In a walking robot's right hip, one link hangs from the pitch drive and carries the roll drive; 60 are needed a year. From the point where the roll and yaw axes cross, the pitch output is a Ø54 face 69 mm inboard and 56 mm up, with six M6 threads and three Ø5 pins, 3 mm proud, on a 19 mm radius; the roll drive is a Ø124 cylinder along the fore-and-aft axis whose back lies 22 mm behind the point, with six M4 threads on a 57.5 mm radius from 30°, and beyond it a Ø80 cap with a plug 17 mm wide at each side, reaching 48 mm from the axis, that must be drawn 6.3 mm outward and then out backward. Either drive peaks at 180 N m, and to limit the pitch swing the link must also offer the pelvis's stops something to strike, 44 to 53 mm behind the pitch axis and no further than 79 mm inboard; the shorter stop ends 73 mm inboard.

Two drives at right angles are joined here, each pushing with 180 N m. I mill the link from one block of 7075, as an open box between them.

A web 6 mm thick faces the pitch output, with a 3 mm boss on it. The M6 heads are sunk so that they clamp 5 mm, and the pins take the torque. At the back a 10 mm plate with a Ø100 hole forms a full ring round the roll drive's cap. All six M4 screws pass through it, with 180 / (6 × 0.0575) = 522 N each. Slots on both sides let the plugs out.

Between web and ring a saddle, 3.4 mm thick, wraps the drive's inboard side. Above, only a front rib of 8 mm is left, with a window cut through it; the back plate stays closed there.

The stop is a lug 12 mm high and 9 mm deep. At peak torque it is struck with 3.7 kN about 10 mm from the web: 172 MPa. The arm that carries the lug stands on the back plate with its full 10 × 20 mm, where the twist of 3.7 kN × 15 mm and the shear come to about 140 MPa, as bad as 245 MPa in tension. That is why the window goes through the front rib alone: cut through the back plate too, it would leave the arm little more than 6 × 20 mm and about 290 MPa, as bad as 500 MPa in tension, at which 7075 yields, and a thick block sooner.

The model, in build123d:

```python
"""Right hip bracket."""

import math
from dataclasses import dataclass
from functools import cache
from build123d import *

LEG_X = 146
HIP_ROLL_Z = 909
HIP_PITCH_Z = 965
HIP_PITCH_FACE = 77
HIP_ROLL_FACE = -41
REAM = 0.02
CLEARANCE = {2: 2.4, 2.5: 2.9, 3: 3.4, 4: 4.5, 5: 5.5, 6: 6.6}
COUNTERBORE = {2: 4.3, 2.5: 5.1, 3: 6.1, 4: 7.6, 5: 9.2, 6: 10.8}
BEARINGS = {"MR63": (3, 6, 2.5), "688": (8, 16, 5), "6800": (10, 19, 5), "6802": (15, 24, 5)}


def circle_of(r, count, start=0.0, centre=(0, 0)):
    """Points spaced evenly on a circle."""
    return [polar(r, start + k * 360 / count, centre) for k in range(count)]


def polar(r, angle, centre=(0, 0)):
    return (centre[0] + r * math.cos(math.radians(angle)), centre[1] + r * math.sin(math.radians(angle)))


@dataclass(frozen=True)
class Driver:
    """One size of driver board, with its two harness sockets and the socket for its motor."""

    name: str
    d: float
    screw: float
    posts: tuple
    socket_at: float  # where the harness sockets begin
    socket_width: float
    socket_pins: tuple  # a power pin's hole; the places across of plus, minus and the bus
    plug: float  # how far a harness plug stands out of its socket
    leads: tuple  # the row of three phases and the thermistor: pitch, place, a phase's pin

    plug_width = property(lambda b: b.socket_width + 1)
    spigots = property(lambda b: b.posts[:: len(b.posts) // 2])  # the two posts that centre the board
    spigot_d = property(lambda b: b.screw + 1.3)
    lead_pads = property(lambda b: [(k * b.leads[0], b.leads[1]) for k in (-1, 0, 1, 1.8)])


@dataclass(frozen=True)
class Drive:
    """One size of joint module. Its z runs from the output face back to the cap."""

    name: str
    d: float
    nose: float  # diameter of the pilot round the output bearing; 0 if the front is flat
    seal: tuple  # where it begins, width
    face: float  # the mounting face
    ring_at: tuple  # the reducer's flange, between front cover and housing
    rear: float  # the housing's end
    cap_d: float
    roller: tuple  # crossed roller bearing: bore, outside, width
    ball: str  # both rotor bearings
    ball_at: float
    gear: tuple  # the carrier or flexspline: outside, end
    sun: tuple  # the input gear or wave generator: outside, bore, length
    dowel: tuple  # the four pins of the reducer's flange: size, first angle
    stator: tuple  # outside, bore, from, to
    end_turn: float  # how far the winding stands out of the stack at each end
    rotor: tuple  # the magnet ring: outside, bore, from, to
    hub: tuple
    rod: int  # length of the pin that takes the output's angle to the board
    rim: tuple  # cover screws: size, radius
    front_screws: tuple  # count, first angle, length
    rear_screws: tuple
    mount: tuple  # tapped holes in the mounting face: size, radius, count, first angle
    out: tuple  # output circle: screw, radius, carrier screw, pin
    reducer: str
    ratio: int
    rated: float
    peak: float
    speed: float
    grams: tuple  # stator, magnet ring, ring gear, carrier, input gear, roller bearing

    planetary = property(lambda v: v.ratio > 0)
    cover_end = property(lambda v: v.rear + REAR_COVER)
    board_at = property(lambda v: v.cover_end + BOARD_POSTS)
    length = property(lambda v: v.cover_end + CAP_HEIGHT)
    roller_at = property(lambda v: sum(v.seal) + 1)
    flange_end = property(lambda v: v.roller_at + v.roller[2])
    flange_d = property(lambda v: v.roller[0] + (4 if v.planetary else 3))
    seal_d = property(lambda v: v.flange_d + (8 if v.planetary else 6))
    input_at = property(lambda v: v.gear[1] - v.sun[2])
    shaft_at = property(lambda v: v.input_at if v.planetary else v.ball_at)
    rotor_disc_at = property(lambda v: v.board_at - ENCODER_REACH - ENCODER_DISC[1])
    output_disc_at = property(lambda v: v.board_at + PCB + ENCODER_REACH)
    rod_at = property(lambda v: v.output_disc_at + DISC_HUB[1] - v.rod)
    stack = property(lambda v: (v.stator[2] + v.end_turn, v.stator[3] - v.end_turn))
    ledge = property(lambda v: 2 if v.planetary else 1)  # how wide the housing bears on the stack
    rear_ball_at = property(lambda v: v.cover_end - BEARING_LIP - BEARINGS[v.ball][2])
    shaft_end = property(lambda v: v.rotor_disc_at - 0.2)
    carrier_grip = property(lambda v: 7 if v.planetary else 6)
    board = property(lambda v: LEG_BOARD if v.planetary else ARM_BOARD)
    front_holes = property(lambda v: circle_of(v.rim[1], *v.front_screws[:2]))
    rear_holes = property(lambda v: circle_of(v.rim[1], *v.rear_screws[:2]))
    carrier_holes = property(lambda v: circle_of(v.out[1], 3, 60))
    pins = property(lambda v: circle_of(v.out[1], 3))
    dowels = property(lambda v: circle_of(v.rim[1], 4, v.dowel[1]))
    front_seat = property(lambda v: v.face + v.rim[0] + 0.1)  # where the heads of the front screws bear
    carrier_seat = property(lambda v: v.flange_end + v.carrier_grip - CARRIER_SCREW)
    clip_at = property(lambda v: (v.cap_d + v.board.d + 1) / 4)  # in the middle of the cap's rim
    winding = property(lambda v: (v.stator[0] + v.stator[1]) / 4)  # the radius at which its leads leave the stator

    def mount_holes(self, centre=(0, 0)):
        return circle_of(*self.mount[1:], centre)

    def rear_mount_holes(self, centre=(0, 0)):
        count, start, _ = self.rear_screws
        return circle_of(self.rim[1], count, start + 180 / count, centre) if self.planetary else []

    def output_holes(self, centre=(0, 0), turn=0):
        return circle_of(self.out[1], 6, 30 + turn, centre)


REAR_COVER = 5
CAP_HEIGHT = 12
BOARD_POSTS = 3
PCB = 1.6
CARRIER_SCREW = 16
BEARING_LIP = 1
ENCODER_DISC = (18, 1.2)
ENCODER_REACH = 1.4  # from the board to a disc: the chip's 0.9 and a gap of 0.5
DISC_HUB = (7, 2.5, 3.8)  # of the output's disc: diameter, depth of its bore, height
LEG_BOARD = Driver("Leg", d=64, screw=2.5, posts=tuple(circle_of(27.5, 4, 45)), socket_at=25, socket_width=16, socket_pins=(2, -5.5, 0.5, 5.6), plug=6, leads=(7, 19, 1.8))
ARM_BOARD = Driver("Arm", d=44, screw=2, posts=tuple(circle_of(17.5, 2, 125)), socket_at=12.8, socket_width=14, socket_pins=(1.9, -4.5, 0.5, 4.6), plug=17, leads=(4.2, 13, 0.9))  # XT30(2+2)
LARGE = Drive("Large", d=124, nose=86, seal=(4, 3), face=16, ring_at=(24, 27), rear=58, cap_d=80, roller=(50, 80, 13), ball="6802", ball_at=44,
              gear=(68, 41), sun=(12.5, 8, 8), dowel=(5, 0), stator=(104, 75, 33, 56), end_turn=3.5, rotor=(74, 66, 36.5, 53.5), hub=(50, 53.5), rod=60, rim=(4, 57.5),
              front_screws=(12, 15, 16), rear_screws=(6, 0, 10), mount=(5, 50, 8, 22.5), out=(6, 19, 5, 5),
              reducer="Large", ratio=22, rated=55, peak=180, speed=690, grams=(470, 110, 315, 260, 5, 270))
END_PLATE_X = (63, 66, 73, 78)  # its rim, its middle, the forward and the backward stop
PITCH_LUG = (44, 53, 6)
HIP_WEB_X, HIP_WEB_Y, HIP_SADDLE = 80, (-30, 32), 65.5
HIP_SCREW_SEAT, PLUG_WAY = 82, (55.5, 10.5)
WAY = {"X": Vector(1, 0, 0), "Y": Vector(0, 1, 0), "Z": Vector(0, 0, 1)}
ACROSS = {"X": Plane.YZ, "Y": Plane.XZ, "Z": Plane.XY}  # a sketch across X is in (y, z), across Y in (x, z)


def outline(*corners, r=0):
    """A polygon. A corner's third number is its radius; r rounds the others."""
    with BuildSketch() as sketch:
        Polygon(*[c[:2] for c in corners], align=None)
        for c in corners:
            if radius := c[2] if len(c) > 2 else r:
                fillet(sketch.vertices().sort_by_distance((*c[:2], 0))[0], radius)
    return sketch.sketch


def plate(u0, u1, v0, v1, r=0):
    return outline((u0, v0), (u1, v0), (u1, v1), (u0, v1), r=r)


def discs(d, *centres):
    with BuildSketch() as sketch:
        with Locations(*(centres or [(0, 0)])):
            Circle(d / 2)
    return sketch.sketch


def sector(inner, outer, start, end):
    middle = (start + end) / 2
    with BuildSketch() as sketch:
        with BuildLine():
            ThreePointArc(polar(outer, start), polar(outer, middle), polar(outer, end))
            Line(polar(outer, end), polar(inner, end))
            ThreePointArc(polar(inner, end), polar(inner, middle), polar(inner, start))
            Line(polar(inner, start), polar(outer, start))
        make_face()
    return sketch.sketch


def blend(shape, r, *near):
    """Rounds the corners of a sketch that lie nearest to these points."""
    with BuildSketch() as sketch:
        add(shape)
        fillet([sketch.vertices().sort_by_distance((*p, 0))[0] for p in near], r)
    return sketch.sketch


def prism(sketch, axis, a, b, mode=Mode.ADD):
    """Extrudes a sketch along an axis from a to b."""
    extrude(Pos(WAY[axis] * min(a, b)) * (ACROSS[axis] * sketch), amount=abs(b - a), dir=WAY[axis], mode=mode)


def pocket(sketch, axis, a, b):
    prism(sketch, axis, a, b, Mode.SUBTRACT)


def holes(d, points, axis, a, b):
    pocket(discs(d, *points), axis, a, b)


def counterbored(m, points, axis, top, head, bottom):
    """Holes for cap screws whose heads bear at the level head."""
    holes(CLEARANCE[m], points, axis, head, bottom)
    holes(COUNTERBORE[m], points, axis, top, head)


def pin_holes(v, axis, face, inward, centre=(0, 0), turn=0):
    """Reamed holes for the pins of a drive's output: six, so that the link goes on at any screw."""
    holes(v.out[3] + REAM, circle_of(v.out[1], 6, turn, centre), axis, face, face + inward)


@cache
def make_left_hip_bracket():
    """From the hip pitch output to a saddle round the roll drive, which is screwed to the ring at its back."""
    web, face, pitch = HIP_WEB_X - LEG_X, HIP_PITCH_FACE - LEG_X, (0, HIP_PITCH_Z - HIP_ROLL_Z)
    (front, back), (inner, outer, half) = HIP_WEB_Y, PITCH_LUG
    ring = HIP_ROLL_FACE + LARGE.cover_end
    frame = outline((web, 86), (web + 10, 86), polar(HIP_SADDLE, 71), (0, 0), polar(HIP_SADDLE, 172), (web, 20))
    with BuildPart() as part:
        prism(frame + sector(30, HIP_SADDLE, 55, 222) - discs(LARGE.d + 0.1), "Y", front, ring)
        prism(blend(frame + sector(30, HIP_SADDLE, 55, 222) + discs(LARGE.d + 0.1), 2.2, polar(62, 55), polar(62, 222)) - discs(100), "Y", ring, back)
        pocket(outline((-60, 82, 5.5), (-18, 68, 4.2), (-44, 56, 30), (-60, 43, 6.5)), "Y", front, 0)  # through the front rib alone: the stop lug's arm needs the back plate
        pocket(plate(-60, 70, -22, ring, 6.5), "Z", 30, 90)
        pocket(plate(-PLUG_WAY[0], PLUG_WAY[0], -PLUG_WAY[1], PLUG_WAY[1], 4.2), "Y", ring, back)  # room to draw both plugs
        prism(discs(LARGE.flange_d, pitch), "X", face, web)
        prism(plate(back - 1, outer, pitch[1] - 10, pitch[1] + 10), "X", web, web + 6)
        prism(plate(back, outer, pitch[1] - 10, pitch[1] + 10), "X", web, web + 10)
        prism(plate(inner, outer, pitch[1] - half, pitch[1] + half, 1), "X", END_PLATE_X[1] + 1 - LEG_X, web)  # the stop lug
        counterbored(6, LARGE.output_holes(pitch), "X", -45, HIP_SCREW_SEAT - LEG_X, face)
        pin_holes(LARGE, "X", face, 5, pitch)
        holes(CLEARANCE[4], LARGE.rear_mount_holes(), "Y", ring, back)
    return part.part


piece = make_left_hip_bracket()

with BuildPart() as part:
    add(piece.mirror(Plane.YZ))

result = part.part
```
